Two of these hold the root of each arm on a spraying quadcopter, 43 mm apart along the arm; with four arms and 200 aircraft, that makes 1,600 a year. Taking the arm's axis as datum, the part carries the lower half of a 35 mm aluminium tube and stands on a flat plate 22 mm below the axis, where M4 screws come up 21.5 mm to either side and a 3 mm dowel comes up in the middle, on some of them reaching on into the tube. A matching upper half is drawn down onto it by M3 screws, also 21.5 mm to either side, and must grip the tube by friction. At full thrust the tube levers on the pair with up to 1.6 kN, up on one and down on the other.

Grip comes first: the block stops 0.4 mm short of the tube's axis, so that the screws squeeze the tube and never just close metal on metal.

It is a plain block of 6061-T6, 52 mm wide and 8 mm along the arm, with a 35 mm half bore. Under the tube 4.5 mm of metal remains. The M3 threads go 7 mm down from the top and the M4 threads 9 mm up from the base, on the same lines; the block is tall enough for both, and the pull of up to 0.8 kN a screw runs straight through to the plate.

The dowel hole is reamed to 2.98 mm for a press fit, and runs right through to the bore. A short dowel then only locates the block, while a longer one also stops and clocks the tube.

Milling from flat bar suits the constant section. Threads and dowel hole are made in a jig, and masked when the part is anodised.

CAD program (build123d, mm):

```python
"""Root saddle."""

from build123d import *

PITCH = {3: 0.5, 4: 0.7}
TUBE_D = 35
CLAMP_W = 52
CLAMP_T = 8
CLAMP_H = 22
CLAMP_SCREW_Y = 21.5
DOWEL_SEAT = 2.98
CLAMP_GAP = 0.4  # each half stops this short of the tube's axis, so that the screws squeeze the tube


def rod(d, at, along, length, mode=Mode.ADD):
    add(Solid.make_cylinder(d / 2, length, Plane(at, z_dir=along)), mode=mode)


def hole(d, at, along, depth):
    rod(d, at, along, depth, Mode.SUBTRACT)


def tapped(size, at, along, depth):
    """A blind tapped hole, drilled three pitches deeper."""
    hole(size, at, along, depth)
    hole(size - PITCH[size], at, along, depth + 3 * PITCH[size])


def root_clamp():
    """Half of a tube clamp; the tube runs along z, and the half lies toward -y."""
    with BuildPart() as clamp:
        with BuildSketch():
            with Locations((0, -(CLAMP_H + CLAMP_GAP) / 2)):
                RectangleRounded(CLAMP_W, CLAMP_H - CLAMP_GAP, 0.5)
            Circle(TUBE_D / 2, mode=Mode.SUBTRACT)
        extrude(amount=CLAMP_T / 2, both=True)
    return clamp.part


with BuildPart() as saddle:
    add(root_clamp())
    for x in (-CLAMP_SCREW_Y, CLAMP_SCREW_Y):
        hole(3 - PITCH[3], (x, 0, 0), (0, -1, 0), CLAMP_H)
        hole(3, (x, -CLAMP_GAP, 0), (0, -1, 0), 7)
        tapped(4, (x, -CLAMP_H, 0), (0, 1, 0), 9)
    hole(DOWEL_SEAT, (0, -CLAMP_H, 0), (0, 1, 0), CLAMP_H)

result = saddle.part
```
